Needed: ten a year of the link between a small tracker's upright and tilt axes. Datum: upright axis, heights above the board; the panel lies toward −x.

- Upright servo, shaft down on the axis: case 23×12.2 mm, centred at x 5.5, top at 35.5. Ears 32.2 mm long, upper faces at 19.5, holes at x −8.5 and 19.5.
- Its 3.6×1.2 mm lead leaves at x −6, height 30.9; plug 7.9×2.7 mm. Hold it, and the tilt servo's lead on the +y side.
- Tilt axis: x −29, height 32. Horn's outer face at y −18.7: hub 7.4 mm, arm toward +x, 1.6 thick, 15.2 from the axis to the centre of its round tip, 6.6 tapering to 4.8. Opposite, a 3 mm pin ends at y 17.6, its lug at 20.6.
- Tilting servo: y −13.8 to 13.2, enters 3 mm sideways.
- Plate's back 7.5 mm from the tilt axis, lower edge 15.5. It slopes from 39° to 179° against the level, and at 90° faces the horizon. Its servo, 12.2 mm thick and centred on the axis, reaches toward the upper edge 17 mm with its case and 21.6 with its ear, whose lug on the plate ends at 22.4.
- 0.18 N m per axis, 6 N along y, 55 °C.

Two servos meet in this part, so I make it a box over one and a fork round the other. PETG stands 55 °C. Printed on its roof, its layers run along the arms, which bend under the 6 N. The tilt-axis holes lie sideways and are drilled in line.

The box gives the case 0.3 mm a side and seats on the ears before the roof touches. The rear ear gets a pilot hole. At the front the lead must pass, so a 3 mm shelf carries a nut instead; the 4.1 mm slot above it stops the nut turning and lets the plug out on edge. Below, the slot becomes a channel that grips the ribbon. A clip on the +y wall holds the other lead.

The arms are 3.2 mm thick and 11 mm high. The near one has a 1.6 mm recess that takes the horn flush. Their inner faces are 32.4 mm apart, which leaves 3.7 mm beside the tilting servo for its sideways step. The rounded tips reach 6.9 mm from the axis, inside the plate's 7.5.

The model, in CadQuery:

```python
"""Yoke."""

from math import isclose, radians, tan
import cadquery as cq

FIT, HORN_FIT = 0.3, 0.1  # a side: a servo slides in, a horn is pushed in
LEAD_IN, BED_CHAMFER, EDGE_R = 0.3, 0.4, 0.8
PILOT_D, DRILL_POINT = 1.6, 118  # for a 2 mm tapping screw
NUT_FLATS = 4
SERVO_L = 23
SERVO_W = 12.2
SERVO_MID = 5.5  # from the shaft to the middle of the case
SERVO_SHORT = SERVO_MID - SERVO_L / 2
EAR_SPAN = 32.2
EAR_Z = 16
EAR_PITCH = 28
EAR_XS = (SERVO_MID - EAR_PITCH / 2, SERVO_MID + EAR_PITCH / 2)
WIRE_D = 1.2
LEAD_W = 3 * WIRE_D
SPLINE_Z = 30
HORN_HUB_D, HORN_ROOT_W, HORN_TIP_D, HORN_ARM = 7.4, 6.6, 4.8, 15.2
HORN_H, HORN_T, HORN_SOCKET = 4.4, 1.6, 2.5
HORN_FACE = SPLINE_Z - HORN_SOCKET + HORN_H  # above the servo's bottom
CHANNEL_W, CHANNEL_DEPTH = LEAD_W - 0.1, 1.6
CHANNEL_SIDE, CHANNEL_LIP = 0.9, 0.4
POCKET_Z = 3.6  # height above the board at which the upright servo's horn rests in the part below
BOX_FRONT, BOX_BACK, BOX_W, BOX_R = -12.2, 23.2, 16.2, 1.2
YOKE_BOTTOM, YOKE_TOP = 13.5, 37.5
BAR_T, GUSSET, GUSSET_R, CORNER_R = 4.7, 4, 3, 1.5
ARM_H, ARM_T, ARM_PAST, TIP_R = 11, 3.2, 6.8, 5  # the tips end ARM_PAST beyond the tilt axis
NEAR_Y, FAR_Y = -18.7, 20.1  # the arms' outer faces
TILT_X, TILT_Z = -29, YOKE_TOP - ARM_H / 2
RECESS, HUB_HOLE = HORN_T, 7.6  # the horn lies flush, and its hub is located by the drilled hole
SLOT_W, SLOT_TOP = NUT_FLATS + 0.1, YOKE_TOP - 5.4  # the slot passes the plug on edge, and keeps the front ear's nut from turning
PAN_SERVO_Z = POCKET_Z + HORN_FACE  # the upturned servo's bottom
EAR_SEAT_Z, ROOF_GAP, PAN_PILOT_DEPTH = PAN_SERVO_Z - EAR_Z, 0.4, 8  # the ears seat before the case meets the roof
NUT_Z, NUT_SEAT_HOLE = EAR_SEAT_Z + 3, 2.2  # the shelf between the front ear and its nut
LEAD_PASS = 1.5  # between shelf and case, for the lead while the servo goes in
PAN_CHANNEL_X, PAN_CHANNEL_Z = BOX_FRONT + CHANNEL_DEPTH, 18.5  # floor and lower end of the pan lead's channel
OUTLET_W = 7  # below the channel, where the lead turns to the far side
CLIP_X, CLIP_W, CLIP_H = 10, 7, 7  # the tilt lead's clip on the box's far wall
PIVOT_RUNNING = 3.2  # drilled in the arm; the lug is drilled to the pin's size
STANDING = (True, True, False)


def horn(depth, grow=0.0, arm=HORN_ARM):
    """Round hub, and a narrower arm that tapers along +x; it reaches from the XZ plane toward +y."""
    neck, tip = HORN_ROOT_W / 2 + grow, HORN_TIP_D / 2 + grow
    lean = (neck - tip) / arm
    rise = (1 - lean**2) ** 0.5
    hub = cq.Workplane("XZ").circle(HORN_HUB_D / 2 + grow).extrude(-depth)
    return (
        cq.Workplane("XZ")
        .moveTo(neck * lean, neck * rise)
        .lineTo(neck * lean, -neck * rise)
        .lineTo(arm + tip * lean, -tip * rise)
        .threePointArc((arm + tip, 0), (arm + tip * lean, tip * rise))
        .close()
        .extrude(-depth)
        .union(hub)
    )


def channel_outline():
    """The section of a lead's channel: the floor lies on x, the mouth looks along +y."""
    side, lip = CHANNEL_W / 2, CHANNEL_W / 2 - CHANNEL_LIP
    half = [(side, 0), (side, CHANNEL_SIDE), (lip, CHANNEL_SIDE + CHANNEL_LIP), (lip, CHANNEL_DEPTH)]
    return half + [(-x, y) for x, y in reversed(half)]


side, bar_back, tip = BOX_W / 2, BOX_FRONT + BAR_T, TILT_X - ARM_PAST
pocket_l, pocket_w = SERVO_L + 2 * FIT, SERVO_W + 2 * FIT

# fork with its cross bar and gussets, first as a full block
yoke = (
    cq.Workplane("XY", origin=(0, 0, YOKE_TOP))
    .polyline([(tip, NEAR_Y), (bar_back, NEAR_Y), (bar_back, -side - GUSSET), (bar_back + GUSSET, -side),
               (bar_back + GUSSET, side), (bar_back, side + GUSSET), (bar_back, FAR_Y), (tip, FAR_Y)])
    .close()
    .extrude(-ARM_H)
)
yoke = yoke.edges("|Z").edges("<Y or >Y").edges(">X").fillet(CORNER_R)
yoke = yoke.edges("|Z").filter(lambda e: isclose(abs(e.Center().y), side + GUSSET, abs_tol=1e-4)).fillet(GUSSET_R)
yoke = yoke.faces("<X").edges("|Y").fillet(TIP_R)

# servo box
yoke = yoke.union(
    cq.Workplane("XY", origin=((BOX_FRONT + BOX_BACK) / 2, 0, YOKE_BOTTOM))
    .box(BOX_BACK - BOX_FRONT, BOX_W, YOKE_TOP - YOKE_BOTTOM, centered=STANDING)
    .edges("|Z")
    .fillet(BOX_R)
)

# rounded rims of the roof and of the arms' outer faces
roof = yoke.faces(">Z").edges().filter(lambda e: e.Center().x > BOX_FRONT)
arms = yoke.faces("<Y or >Y").edges().filter(lambda e: e.Center().x < BOX_FRONT)
yoke = yoke.newObject(roof.vals() + arms.vals()).fillet(EDGE_R)

# gap between the arms
yoke = yoke.cut(
    cq.Workplane("XY", origin=(tip, NEAR_Y + ARM_T, YOKE_TOP - ARM_H))
    .box(BOX_FRONT - tip, FAR_Y - NEAR_Y - 2 * ARM_T, ARM_H, centered=False)
)

# chamfer on the cross bar, where the tilt servo comes nearest
yoke = yoke.cut(
    cq.Workplane("XZ", origin=(BOX_FRONT, FAR_Y - ARM_T, YOKE_TOP))
    .polyline([(0, 0), (0, -BED_CHAMFER), (BED_CHAMFER, 0)])
    .close()
    .extrude(FAR_Y - NEAR_Y - 2 * ARM_T)
)

# pocket for the servo's case, and a longer one down from the seat of its ears
pocket = cq.Workplane("XY", origin=(SERVO_MID, 0, YOKE_BOTTOM))
yoke = yoke.cut(pocket.box(pocket_l, pocket_w, PAN_SERVO_Z + ROOF_GAP - YOKE_BOTTOM, centered=STANDING))
yoke = yoke.cut(
    cq.Workplane("XY", origin=(SERVO_MID, 0, YOKE_BOTTOM))
    .box(EAR_SPAN + 2 * FIT, pocket_w, EAR_SEAT_Z - YOKE_BOTTOM, centered=STANDING)
)
yoke = yoke.newObject(yoke.faces("<Z").val().innerWires()).edges().chamfer(LEAD_IN)
seats = cq.selectors.BoxSelector((EAR_XS[0], -1, EAR_SEAT_Z - FIT), (EAR_XS[1], 1, EAR_SEAT_Z + FIT))
yoke = yoke.edges("|Y").edges(seats).chamfer(LEAD_IN)

# pilot of the rear ear's screw
yoke = yoke.cut(
    cq.Workplane("XZ", origin=(EAR_XS[1], 0, EAR_SEAT_Z))
    .polyline([(0, 0), (PILOT_D / 2, 0), (PILOT_D / 2, PAN_PILOT_DEPTH),
               (0, PAN_PILOT_DEPTH + PILOT_D / 2 / tan(radians(DRILL_POINT / 2)))])
    .close()
    .revolve(360, (0, 0), (0, 1))
)

# slot in the front wall, through which the pan lead comes out
yoke = yoke.cut(
    cq.Workplane("XY", origin=(BOX_FRONT, -SLOT_W / 2, NUT_Z))
    .box(-BOX_FRONT, SLOT_W, SLOT_TOP - NUT_Z, centered=False)
)

# the slot's floor is the shelf for the front ear's nut: the lead's pass leaves no wall there for a tapping screw
shelf = cq.Workplane("XY", origin=(SERVO_SHORT, 0, YOKE_BOTTOM))
yoke = yoke.cut(shelf.rect(2 * LEAD_PASS, SLOT_W).extrude(NUT_Z - YOKE_BOTTOM))
yoke = yoke.cut(
    cq.Workplane("XY", origin=(SERVO_SHORT, 0, YOKE_BOTTOM))
    .slot2D(2 * (SERVO_SHORT - EAR_XS[0]) + NUT_SEAT_HOLE, NUT_SEAT_HOLE)
    .extrude(NUT_Z - YOKE_BOTTOM)
)

# past the shelf the slot narrows to a channel, which holds the pan lead inside the wall, out of the plate's sweep
yoke = yoke.cut(
    cq.Workplane("YZ", origin=(BOX_FRONT, 0, 0))
    .polyline([(-SLOT_W / 2, NUT_Z), (0, NUT_Z - SLOT_W / 2), (SLOT_W / 2, NUT_Z)])
    .close()
    .extrude(CHANNEL_DEPTH)
)
yoke = yoke.cut(
    cq.Workplane("XY", origin=(BOX_FRONT, -SLOT_W / 2, YOKE_BOTTOM))
    .box(CHANNEL_DEPTH, OUTLET_W, PAN_CHANNEL_Z - YOKE_BOTTOM, centered=False)
)
yoke = yoke.cut(
    cq.Workplane(cq.Plane(origin=(PAN_CHANNEL_X, 0, YOKE_BOTTOM), xDir=(0, 1, 0), normal=(0, 0, 1)))
    .polyline(channel_outline())
    .close()
    .extrude(NUT_Z - YOKE_BOTTOM)
)

# clip on the far wall, which holds the tilt lead between its slack loops, one for each axis; the clip's ramp prints without support
yoke = yoke.union(
    cq.Workplane("YZ", origin=(CLIP_X, side, YOKE_BOTTOM))
    .polyline([(0, 0), (CHANNEL_DEPTH, 0), (CHANNEL_DEPTH, CLIP_H), (0, CLIP_H + CHANNEL_DEPTH)])
    .close()
    .extrude(CLIP_W / 2, both=True)
)
yoke = yoke.cut(
    cq.Workplane("XY", origin=(CLIP_X, side, YOKE_BOTTOM))
    .polyline(channel_outline())
    .close()
    .extrude(CLIP_H + CHANNEL_DEPTH)
)

# horn recess and hub hole in the near arm
yoke = yoke.cut(horn(RECESS, HORN_FIT).translate((TILT_X, NEAR_Y, TILT_Z)))
yoke = yoke.newObject(yoke.faces("<Y").val().innerWires()).edges().chamfer(LEAD_IN)
yoke = yoke.copyWorkplane(cq.Workplane("ZX", origin=(TILT_X, NEAR_Y + ARM_T, TILT_Z))).cskHole(
    HUB_HOLE, HUB_HOLE + 2 * LEAD_IN, 90, ARM_T - RECESS
)

# running hole of the pivot pin in the far arm
yoke = yoke.copyWorkplane(cq.Workplane("ZX", origin=(TILT_X, FAR_Y, TILT_Z))).cskHole(
    PIVOT_RUNNING, PIVOT_RUNNING + 2 * LEAD_IN, 90, ARM_T
)

result = yoke
```
